A small fixed camera looks out through the nose of a toy-sized quadcopter. This part frames it from outside and holds it square and level inside. 100,000 a year.

Measure from the hole's centre on the nose wall's inner face, z outward. The wall is 1 mm thick and the hole 6.3 mm. The camera has an 8 x 8 mm base, 2.2 mm thick, and a barrel 5 mm across and 2.4 mm long in front of it. The base's front face belongs at z −2.7. The wall has two pads inside, 1.2 mm wide at x ±3.65, with their undersides 5.26 mm above the centre; use them against turning. Neighbouring parts start at x ±7.7, the roof is 6.2 mm above and the floor 6.2 mm below. The lens must be shielded from fingers and flat objects. The camera weighs 0.5 g, so loads are slight.

The picture is level only if the camera can't turn in the bezel, nor the bezel in the wall. Both are settled by flat faces, in one black ABS moulding.

A 10.5 mm square flange, 1.2 mm thick, bears behind the wall and is glued. Its top edge runs 0.01 mm under the two pads. Two lugs at the back straddle the camera's 8 mm base with 0.05 mm on each side.

The barrel sits in a 5.08 mm bore, inside a collar whose end stops the base at z −2.7. Both fits are loose and nothing in the moulding keeps the camera from slipping back out, so it is glued in. In front of it remains a 0.9 mm wall with a conical opening, about 2 mm across and wider outward. The face is 6.2 mm across and lies 0.4 mm below the nose's surface, so flat things don't touch it.

Collar, lugs and bore all point back, and the core forms them without slides. Between the collar and each lug stands a blade of the core's steel, 1.5 mm tall. A collar 7.6 mm across would leave it only 0.26 mm thick, too thin to last. So the collar is 6.9 mm across, which leaves 0.6 mm of steel and a 0.9 mm wall round the barrel.

The model, in CadQuery:

```python
"""Camera bezel. Its origin is on the flange, which bears inside the nose; z points out."""

import cadquery as cq

DRAFT = 0.55
WALL = 0.9
END_WALL = 1
BEZEL_D, BEZEL_HOLE, BEZEL_SUNK = 6.2, 2, 0.4
CAMERA_W = 8
BARREL_D = 5
BARREL_L = 2.4

BEZEL_BACK = END_WALL - BEZEL_SUNK - WALL - BARREL_L
BEZEL_WALL = 1.2
BEZEL_W = CAMERA_W + 0.1 + 2 * BEZEL_WALL

# flange, collar and clocking lugs round the camera
flange = (
    cq.Workplane("XY")
    .rect(BEZEL_W, BEZEL_W)
    .extrude(-BEZEL_WALL)
    .edges("|Z")
    .fillet(1)
)
collar = (
    cq.Workplane("XY")
    .workplane(invert=True)
    .circle(BARREL_D / 2 + WALL + 0.05)      # slim, so that the core keeps 0.6 of steel beside each lug
    .extrude(-BEZEL_BACK, taper=DRAFT)
)
lugs = (
    cq.Workplane("XY")
    .workplane(offset=-BEZEL_WALL)
    .rarray(BEZEL_W - BEZEL_WALL, 1, 2, 1)
    .rect(BEZEL_WALL, 4)
    .extrude(BEZEL_BACK + BEZEL_WALL - 1.1)
)
bore = (
    cq.Workplane("XZ")
    .polyline([
        (0, BEZEL_BACK),
        (BARREL_D / 2 + 0.04, BEZEL_BACK),
        (BARREL_D / 2 + 0.04, BEZEL_BACK + BARREL_L),
        (BEZEL_HOLE / 2 - 0.1, BEZEL_BACK + BARREL_L),
        (BEZEL_HOLE / 2 + 0.1, BEZEL_BACK + BARREL_L + WALL),
        (0, BEZEL_BACK + BARREL_L + WALL),
    ])
    .close()
    .revolve(360, (0, 0, 0), (0, 1, 0))
)

bezel = (
    cq.Workplane("XY")
    .circle(BEZEL_D / 2)
    .extrude(END_WALL - BEZEL_SUNK)
    .union(flange)
    .union(collar)
    .union(lugs)
    .cut(bore)
)

result = bezel
```
